A hand grinder's auger needs a rear bearing between two tinned iron parts, and it has to take the thrust as well. Users pull it out for washing without tools, so it can't be fixed in.

Take the housing's thrust face as datum. The housing's bore is 22 mm and runs 22 mm back from that face; in front of the face there's a 32 mm recess. The auger's journal is 18 mm. Its collar, 30 mm across, comes to 2.5 mm in front of the face. Allow for 0.03 mm of tin on every iron surface.

Radial load reaches 320 N in a jam, thrust 1,000 N, at about 60 turns a minute. Hot water, fat and juice. We'll need 20,000 a year.

Acetal runs well on tinned iron without much oil and hardly swells in water, so the fits survive washing. It's injection moulded.

The piece is a sleeve with a flange, 30 mm across and 2.5 mm thick, which fills the gap between collar and thrust face. The flange rests on about 330 mm² of the housing, so 1,000 N means 3 MPa. The bore narrows to a waist, and a new journal bears only there, on a band of about 4 mm where the bore opens by less than 0.02 mm a side. Over that band 320 N averages 320 / (18 × 4) = 4.4 MPa, which acetal carries, and the band widens as it wears in.

Outside, the sleeve is 21.8 mm; after the tin it keeps 0.14 mm of play and slides out by hand. The bore is 18.25 mm at its waist and opens by half a degree toward both ends, so the core pins release while the journal still has a close middle. The sleeve stands 1 mm out of the housing, with a chamfered end that finds the bore. The wall is about 1.8 mm.

CAD program (OpenSCAD, mm):

```openscad
// Bush. A plain flanged sleeve: the auger's collar keeps it in, and it slides out with the auger for washing.

$fn = 96;

COLLAR_D = 30;
SHAFT_D = 18;
BUSH_D = 22;
BUSH_L = 23;
BUSH_WAIST = 10.5;
BUSH_FIT = 0.2;
BUSH_PLAY = 0.25;  // the tin takes 0.06 of each play
BUSH_FLANGE = 2.5;

eps = 0.01;

// A solid of revolution from corners [radius, length].
module turned(corners) {
    rotate_extrude() polygon(corners);
}

// The bore, with half a degree of draft from both ends.
module bush_room() {
    r = (SHAFT_D + BUSH_PLAY) / 2;
    turned([
        [0, -BUSH_FLANGE - eps],
        [r + 0.8, -BUSH_FLANGE - eps],
        [r + 0.8, -BUSH_FLANGE],
        [r + 0.11, 0.7 - BUSH_FLANGE],
        [r, BUSH_WAIST],
        [r + 0.11, BUSH_L],
        [r + 0.11, BUSH_L + eps],
        [0, BUSH_L + eps]
    ]);
}

module bush() {
    r = (BUSH_D - BUSH_FIT) / 2;
    difference() {
        turned([
            [0, -BUSH_FLANGE],
            [COLLAR_D / 2, -BUSH_FLANGE],
            [COLLAR_D / 2, 0],
            [r, 0],
            [r, BUSH_L - 1.5],
            [r - 0.7, BUSH_L],
            [0, BUSH_L]
        ]);
        bush_room();
    }
}

bush();
```
